We need 1.2 million of these a year: 24 in each motor, one on either end of every stator tooth. The part keeps the coil off the steel where the wire turns round the stack's end and, at the rear end, carries the coil's terminals.

Radii are from the motor's axis, heights from the stack's end. The tooth is 4.8 mm wide between 16.3 and 24 mm; its tip reaches in to 15.5 mm, where the rotor space begins. The stack has a 1.5 mm hole at 25.7 mm. Eighty turns of 0.40 mm wire build up to 2.9 mm at the outer end and 1.6 mm at the inner.

Two pins, 1 x 4.4 mm, stand at 25.3 mm, 2.7 mm either side of centre, with tips at 5.8 mm. The wire is wrapped on them below a circuit board, which rests on this part at 4.2 mm. Neighbouring teeth follow every 30°. In front of the stack the motor's frame closes in to a radius of 27 mm, which the part must clear. The winding may reach 130 °C; resin is cast round everything later.

The part is small, insulating and needed in seven figures, so it is moulded in flame-retardant PBT-GF30. It is a saddle between two cheeks and opens straight off the stack.

The saddle is 1 mm thick and as wide as the tooth, with 0.5 mm rounded edges so that the wire does not bend over a corner. The inner cheek is 3 mm high and covers the 2.6 mm the coil reaches there. The outer cheek is 3.1 mm high. That leaves 1.1 mm under the board for the wire wraps, but the last turns stand 0.8 mm above the cheek and rely on winding tension until the resin sets.

Pin holes of 1.1 mm, 1.7 mm deep, put the tips at the right height. Plain holes would leave the pins 0.1 mm loose, and they could turn or pull out as the wire is wrapped. So three small ribs narrow each hole to 0.92 mm and are crushed as the pin is pressed in, before winding. The 0.08 mm of press still grips if hole and pin are each 0.03 mm off size, and no glue is needed to hold the pins until the resin is cast. A 2 x 2.4 mm block between them carries the board. A 1.4 mm peg locates the part in the stack. The part can still turn about it, so the winding fixture must keep the saddle in line with the tooth until the first turns hold it. The outer cheek is 11.2 mm wide, which leaves a gap to its neighbours for resin. It ends at a radius of 26.9 mm, 0.1 mm clear of the frame.

CAD program (FreeCAD, mm):

```python
"""Tooth insulator. Stands on either end of a segment: a saddle between two cheeks."""

import math

import FreeCAD as App
import Part
from FreeCAD import Vector

SQUARE = 60
HALF = SQUARE / 2
BORE_D = 31
TOOTH_W = 4.8
TIP_R = 16.3
YOKE_R = 24
PEG_AT = 25.7
PEG_D = 1.4
PEG_L = 1.5
SADDLE_H = 1
COIL_R = 0.5
INSULATOR_H = 4.2
CHEEK_H = 3.1
INSULATOR_R = 26.9
INNER_CHEEK_W, INNER_CHEEK_H, OUTER_CHEEK_W, STANDOFF = 7.2, 3, 11.2, (2, 2.4)
PIN_D = 1
PIN_PLAY = 0.1
PIN_PRESS, PIN_RIB_R = 0.08, 0.15  # of the ribs in the pin holes
PIN_X = 25.3
PIN_Y = 2.7
PIN_DEPTH = 1.7
CAP_DRAFT = 1
Z = Vector(0, 0, 1)

# Saddle, rounded along its top edges
length = YOKE_R - TIP_R + 1
saddle = Part.makeBox(length, TOOTH_W, SADDLE_H,
                      Vector((TIP_R + YOKE_R) / 2 - length / 2, -TOOTH_W / 2, 0))
top_edges = [e for e in saddle.Edges
             if e.BoundBox.XLength > length / 2 and e.CenterOfMass.z > SADDLE_H / 2]
saddle = saddle.makeFillet(COIL_R, top_edges)

# Inner cheek, hollowed by the bore
y = INNER_CHEEK_W / 2
x = math.sqrt((BORE_D / 2) ** 2 - y ** 2)
bore_arc = Part.Arc(Vector(x, y, 0), Vector(BORE_D / 2, 0, 0), Vector(x, -y, 0)).toShape()
sides = Part.makePolygon([Vector(x, -y, 0), Vector(TIP_R, -y, 0),
                          Vector(TIP_R, y, 0), Vector(x, y, 0)])
profile = Part.Wire([bore_arc] + sides.Edges)
inner_cheek = Part.Face(profile).extrude(Vector(0, 0, INNER_CHEEK_H))

# Outer cheek, drafted on all sides
inset = CHEEK_H * math.tan(math.radians(CAP_DRAFT))
y = OUTER_CHEEK_W / 2
wedge = Part.makeWedge(YOKE_R, 0, -y, -y + inset, YOKE_R + inset,
                       HALF, CHEEK_H, y, y - inset, HALF)
wedge = wedge.rotated(Vector(0, 0, 0), Vector(1, 0, 0), 90)
cone = Part.makeCone(INSULATOR_R, INSULATOR_R - inset, CHEEK_H)
cone = cone.rotated(Vector(0, 0, 0), Z, 180)  # seam away from the cheek
outer_cheek = cone.common(wedge)

standoff = Part.makeBox(STANDOFF[0], STANDOFF[1], INSULATOR_H - CHEEK_H,
                        Vector(PIN_X - STANDOFF[0] / 2, -STANDOFF[1] / 2, CHEEK_H))

peg = Part.makeCylinder(PEG_D / 2, PEG_L, Vector(PEG_AT, 0, -PEG_L))
peg = peg.makeChamfer(0.2, [e for e in peg.Edges if e.BoundBox.ZMax < -PEG_L + 0.01])

insulator = saddle.multiFuse([inner_cheek, outer_cheek, standoff, peg]).removeSplitter()

for pin_y in (PIN_Y, -PIN_Y):
    base = Vector(PIN_X, pin_y, CHEEK_H - PIN_DEPTH)
    hole = Part.makeCylinder((PIN_D + PIN_PLAY) / 2, PIN_DEPTH, base)
    # crush ribs that grip the pin
    rib = Part.makeCylinder(PIN_RIB_R, PIN_DEPTH,
                            base + Vector((PIN_D - PIN_PRESS) / 2 + PIN_RIB_R, 0, 0))
    for angle in (0, 120, 240):
        hole = hole.cut(rib.rotated(base, Z, angle))
    insulator = insulator.cut(hole)

result = insulator
Part.show(result)
```
